- Purpose: pass a nut's push to a flared fluoropolymer tube, and let the nut slip so that it need not twist the tube.
- Datum: the nut's inner end wall, on the tube's axis.
- Nut: 16.3 mm bore with a 0.5 mm corner radius at the wall; the wall has a 12.4 mm hole.
- Tube: 12 mm outside. The ring is slid on by hand before flaring and must not fit wrongly.
- Flare: 0.9 mm wall, lying on a nose whose cone stands at 70° to the axis. The cone is 11 mm across at its tip and widens to 14 mm away from the datum.
- With the nut at its stop, the nose tip is 2.93 mm from the datum, measured without a tube. With one, the nut must reach the stop 0.85 mm after the ring first touches the flare. Nose, nut and thread give for most of this, so the flare's wall stays 0.7 mm thick.
- Load: 385 N in normal use, 780 N at the stop.
- Dry, with acid and ammonia fumes, up to 150 °C.
- 30,000 pieces a year.

PVDF is stiffer than the fluoropolymer tube it presses on, so the seat keeps its shape; ammonia fumes are still to be tested on it.

It is 3.2 mm thick. At the stop, without a tube, this leaves 0.11 mm along the axis to the nose cone, where the flare measures 0.9 / sin 70° = 0.96 mm, which gives the 0.85 mm of travel. The flare itself yields only a small part of it; nose, nut and thread give the rest. Each face has a seat about 0.4 mm wide and parallel to the cone, so the ring works either way round. The flat face outside the seat bears on the nut: 385 N / 49 mm² = 8 MPa, and 16 MPa at the stop.

The 12.3 mm bore slides on the tube, and the 16 mm rim is guided by the nut with 0.3 mm of play. Its edges are chamfered 0.3 mm for the nut's corner radius.

The mould parts at mid-thickness, away from both seats. The gate sits on a flat 0.5 mm deep, so its stub does not rub in the nut's bore.

The part in build123d (millimetres):

```python
"""Impact ring. Alike on both sides of its middle, which is the origin."""

from math import radians, tan
from build123d import *

DRAFT = 1
TUBE_D = 12
NOSE_CONE = 70  # to the axis: blunt, so that the seal's load runs down the nose's wall and doesn't fold its tip
IMPACT_D, IMPACT_T = 16, 3.2
IMPACT_BORE = TUBE_D + 0.3
IMPACT_SEAT = 0.4  # width of a seat in each face, parallel to the nose cone
IMPACT_EDGE = 0.3  # clears the corner of the nut's bore
IMPACT_FLAT = 0.5  # depth of a flat on the rim, which keeps the gate's vestige off the nut's bore


def lean(length, angle=DRAFT):
    return length * tan(radians(angle))


bore, rim, face = IMPACT_BORE / 2, IMPACT_D / 2, IMPACT_T / 2
with BuildPart() as ring:
    with BuildSketch(Plane.XZ):
        Polygon((bore, 0), (rim, 0), (rim - lean(face), face - IMPACT_EDGE), (rim - IMPACT_EDGE, face), (bore + IMPACT_SEAT, face),
                (bore + lean(face), face - lean(IMPACT_SEAT - lean(face), 90 - NOSE_CONE)), align=None)
        mirror(about=Plane.XZ)
    revolve(axis=Axis.Z)
    # Flat for the gate, drafted from the parting
    with BuildSketch():
        with Locations((rim - IMPACT_FLAT, 0)):
            Rectangle(IMPACT_D, IMPACT_D, align=(Align.MIN, Align.CENTER))
    extrude(amount=face, both=True, taper=-DRAFT, mode=Mode.SUBTRACT)

result = ring.part
```
